We need the wall between reducer and motor in a robot joint. It carries the rotor's front bearing and keeps grease away from the windings.

Datum is the reducer's fixed ring: 110 mm outside, with twelve M5 clearance holes on a 100 mm circle. Nothing may stand below that face. A housing bore of 110.04 mm reaches 2 mm above it. The motor housing's flange seats 3 mm above the datum, has an 85.04 mm bore, and is clamped by the same twelve screws. The bearing, 25 x 37 x 7 with an inner ring 28.8 mm across, sits from 1 to 8 mm. Winding heads start at 5.5 mm, between radii 33 and 41; the rotor's body starts at 9 mm.

Expect about 200 N of thrust from the reducer on the bearing, toward the datum. We use 100 a year.

Everything here has to share one axis: housing bore, bearing and motor. That makes it a turned piece, in 6061-T6, since the load is small.

The rim is 110 mm across and 3 mm thick, so it centres in the housing and gives the motor flange its seat. Inside 84.96 mm the disc thickens to 4.5 mm. That step centres the motor housing with 0.04 mm of play on the radius, and stays 1 mm short of the windings.

The bearing seat is a 37 mm bore in a hub 41 mm across, which ends at 8 mm, 1 mm before the rotor. A lip 1 mm thick stops the outer ring. Its 34 mm bore clears the inner ring by 2.6 mm all round. Only the bearing closes that opening, so order it with rubber seals on both sides (6805-2RS); an open one would let grease through to the windings. The 200 N thrust shears the lip over π × 37 × 1 = 116 mm², under 2 MPa.

Twelve 5.5 mm holes pass the common screws, so the shield needs no fastening of its own.

CAD program (build123d, mm):

```python
"""Shoulder shield. z counts from the joint's coupling face, so the brief's datum, the face of the reducer's fixed ring, lies at z = 70.7."""

from typing import NamedTuple
from build123d import *

CLEAR = {3: 3.4, 4: 4.5, 5: 5.5, 6: 6.6, 8: 9, 10: 11}
CAP_HEAD = {3: 5.5, 4: 7, 5: 8.5, 6: 10, 8: 13, 10: 16}
LEAD_IN = 0.4  # chamfer at seats and spigots
PLAY = 0.02


class Neck(NamedTuple):
    """A coupling: a spigot in a neck, clocked by a pin in a slot and held by radial screws under a flat ring."""
    name: str
    r: float
    bore: float  # radius
    depth: float
    screw: int
    length: int
    count: int


LARGE_NECK = Neck("Large", 73, 68, 11, 4, 12, 12)


class Tail(NamedTuple):
    """The brake end of a drive."""
    name: str
    bearing: str
    journal: float
    bearing_od: float
    bearing_w: float
    inner_od: float
    shaft_bore: float
    tube: float
    tip: float  # of the rotor shaft, under the brake
    flat: float  # on the tip
    clip: tuple  # circlip DIN 471: thickness, groove, groove's width, lugs
    catch: float  # radius at which the solenoid stands
    posts: float  # radius of the standoffs
    board: float  # radius
    amps: float


LARGE_TAIL = Tail("Large", "6805", 25, 37, 7, 28.8, 18, 16, 22, 0.8, (1.2, 21, 1.3, 4.2), 22, 28.5, 46, 20)
OUTPUT_RING_W = 5
READER = (5, 7, 2.5)
POST_H = 12
BOARD_T = 1.6


class Joint(NamedTuple):
    """A joint size. z runs from the coupling's face toward the lid, the neck points along +x."""
    name: str
    neck: Neck
    tail: Tail
    r: float  # barrel
    wall: float
    out: float  # coupling face to the neck's axis
    reach: float  # barrel's axis to the neck's end
    top: float  # neck's axis to the top of the lid
    slant: float  # of the lid's seam
    blend: float
    lid_screws: tuple
    roller: tuple  # crossed roller bearing: bore, outside, width
    seal: tuple  # lip seal: bore, outside, width
    case: tuple  # bearing housing: radius, bolt radius, screw, length, count
    gear: tuple  # strain wave set: size, outside, width, pitch circle, cup length
    spline: tuple  # circular spline's screws: radius, screw, length, count
    boss: tuple  # flexspline's boss: outside, bore, thickness, bolt radius, screw, length
    hub: tuple  # output flange's screws: radius, length, count
    motor: tuple  # outside, stack, end winding, stator bore, rotor bore, N m
    grams: tuple  # bearing rings, circular spline, flexspline, wave generator, stack with the copper in its slots, end windings, magnets
    drive: tuple  # rated N m (the motor's, through a gear of 75 %), peak N m, degrees a second; at the rated torque the base and shoulder reach 96 degrees a second, the others 144
    clutch: tuple  # disc spring on the brake star: thickness, free height, newtons

    roller_z = property(lambda j: RIM_T + 0.5 + j.case[2] + CLAMP_T)
    shoulder_z = property(lambda j: j.roller_z + j.case[2])
    hub_z = property(lambda j: j.roller_z + PILOT_H + 0.2)
    boss_z = property(lambda j: j.roller_z + j.roller[2] + HUB_LIP)
    shield_z = property(lambda j: j.boss_z + j.gear[4])
    nose_z = property(lambda j: j.shield_z - j.gear[2] - 1 - WAVE_HUB[0])
    bell = property(lambda j: j.spline[0] - CAP_HEAD[j.spline[1]] / 2 < j.motor[0] / 2 + MOTOR_WALL)  # the motor covers the spline's screws
    spline_grip = property(lambda j: SHIELD_T + (SHIELD_STEP if j.bell else MOTOR_FLANGE_T))
    stator_z = property(lambda j: j.shield_z + j.tail.bearing_w + 4)
    rear_bearing_z = property(lambda j: j.stator_z + j.motor[1] + j.motor[2] + 1)
    rear_z = property(lambda j: j.rear_bearing_z + j.tail.bearing_w + 2)
    board_z = property(lambda j: j.rear_z + POST_H)
    tube_end = property(lambda j: j.board_z + BOARD_T + READER[2] + 0.5 + OUTPUT_RING_W)


SHOULDER = Joint("Shoulder", LARGE_NECK, LARGE_TAIL, 74, 4.5, 87, 89, 92, 14, 16, (55, 145, 215, 305), (80, 120, 16), (90, 102, 5), (63.5, 67, 4, 16, 16),
                 (32, 110, 14, 81.3, 42.2), (50, 5, 30, 12), (52, 26, 6, 20, 8, 20), (33, 30, 8), (85, 36, 5.5, 63, 51, 3.75), (402, 298, 445, 120, 338, 560, 120, 283), (280, 330, 120), (0.8, 1.75, 830))
RIM_T = 2.5
CLAMP_T = 3
PILOT_H = 2.5
HUB_LIP = 2.5
WAVE_HUB = (6, 4)
SHIELD_T = 3
SHIELD_STEP = 1.5
MOTOR_FLANGE_T = 4
MOTOR_WALL = 3


def outline(points, plane=Plane.XY, chamfers=False):
    """A polygon; a third number rounds that corner, or chamfers it."""
    with BuildSketch() as sketch:
        Polygon(*[p[:2] for p in points], align=None)
        for u, v, size in (p for p in points if len(p) > 2 and p[2]):
            corner = sketch.vertices().sort_by_distance((u, v, 0))[0]
            chamfer(corner, size) if chamfers else fillet(corner, size)
    face = sketch.sketch.face()
    return plane * (face if face.normal_at().Z > 0 else -face)


def half_section(points):
    """The (r, z) section of a turned piece; a third number chamfers that corner."""
    return outline(points, Plane.XZ, chamfers=True)


j = SHOULDER

t, z, rim = j.tail, j.shield_z, j.gear[1] / 2
seat, pilot, back, step = t.bearing_od / 2, j.motor[0] / 2 - PLAY, z + 1 + t.bearing_w, z + SHIELD_T + SHIELD_STEP
edge = [(rim, step, LEAD_IN)] if j.bell else [(rim, z + SHIELD_T), (pilot, z + SHIELD_T), (pilot, step, LEAD_IN)]
with BuildPart() as shield:
    revolve(half_section([(seat - 1.5, z), (rim, z, LEAD_IN), *edge, (seat + 2, step), (seat + 2, back, LEAD_IN), (seat, back, LEAD_IN), (seat, z + 1), (seat - 1.5, z + 1)]), Axis.Z)
    with PolarLocations(j.spline[0], j.spline[3]):
        Hole(CLEAR[j.spline[1]] / 2)

result = shield.part
```
